The free end of a robot vacuum's brush roller needs a plug that joins its ABS tube, 22 mm bore, to a 4 mm steel pin running in a small ball bearing. Taking the bearing's inboard face as zero, the pin stands 8 mm into the roller and the tube's end reaches back 4.7 mm over the bearing; the inner ring is 5.6 mm across, while the outer ring and its 13 mm holder stand still and end at zero. The roller spins at 1,250 rpm with a side load of up to 8 N, in dust and hair, and one is needed per robot, 200,000 a year.

The tube is ABS, so an ABS plug bonds to it well and can be moulded in one shot.

The outside is 21.94 mm at the outer end and tapers to 21.7 mm over 10 mm. The thin end enters first, and the gap holds adhesive while the wide end centres the plug.

A 5.6 mm boss stands 0.5 mm proud and meets the bearing's inner ring only. It keeps the plug's face clear of the fixed outer ring and holder. A raised rim of the same height lies farther out, from 7.5 mm radius, beyond the 6.5 mm radius of the holder. The gate is on that rim.

The pin's hole is 8 mm deep and starts at 4.2 mm, which leaves room for adhesive, and it narrows toward its blind end. Behind the face a ring-shaped hollow separates hub and outer wall. Face, hub and wall are then mostly 1.6 to 2 mm thick and cool at much the same rate.

CAD program (FreeCAD, mm):

```python
"""Idle plug. z = 0 is its face and +z runs into the roller; the bearing's inboard face lies at z = -0.5."""

import FreeCAD as App
import Part
from FreeCAD import Vector
from math import radians, tan

DRAFT = 0.6  # degrees
WALL = 3
ROOT = WALL / 4
BOND = 0.1
BALL_684 = (4, 9, 4, 5.6)
CORE_BORE = 22

PLUG_L = 10
PLUG_GAP = 0.5


def plug(hub):
    floor = Vector(0, 0, 1.8)
    depth = PLUG_L - floor.z
    body = Part.makeCone(CORE_BORE / 2 - 0.03, CORE_BORE / 2 - 0.15, PLUG_L)
    pocket = Part.makeCone(CORE_BORE / 2 - 1.8, CORE_BORE / 2 - 1.7, depth, floor)
    pocket = pocket.cut(Part.makeCone(hub + 0.1, hub, depth, floor))
    body = body.cut(pocket)
    roots = [e for e in body.Edges
             if isinstance(e.Curve, Part.Circle) and abs(e.CenterOfMass.z - floor.z) < 1e-4]
    return body.makeFillet(ROOT, roots)


base = Vector(0, 0, -PLUG_GAP)

part = plug(4)
post = Part.makeCylinder(BALL_684[3] / 2, PLUG_GAP, base)  # bears on the inner ring only
ring = Part.makeCylinder(10.5, PLUG_GAP, base).cut(Part.makeCylinder(7.5, PLUG_GAP, base))
part = part.multiFuse([post, ring]).removeSplitter()

bore_r = BALL_684[0] / 2 + BOND
part = part.cut(Part.makeCone(bore_r, bore_r - 8 * tan(radians(DRAFT)), 8, base))

result = part.removeSplitter()
Part.show(result)
```
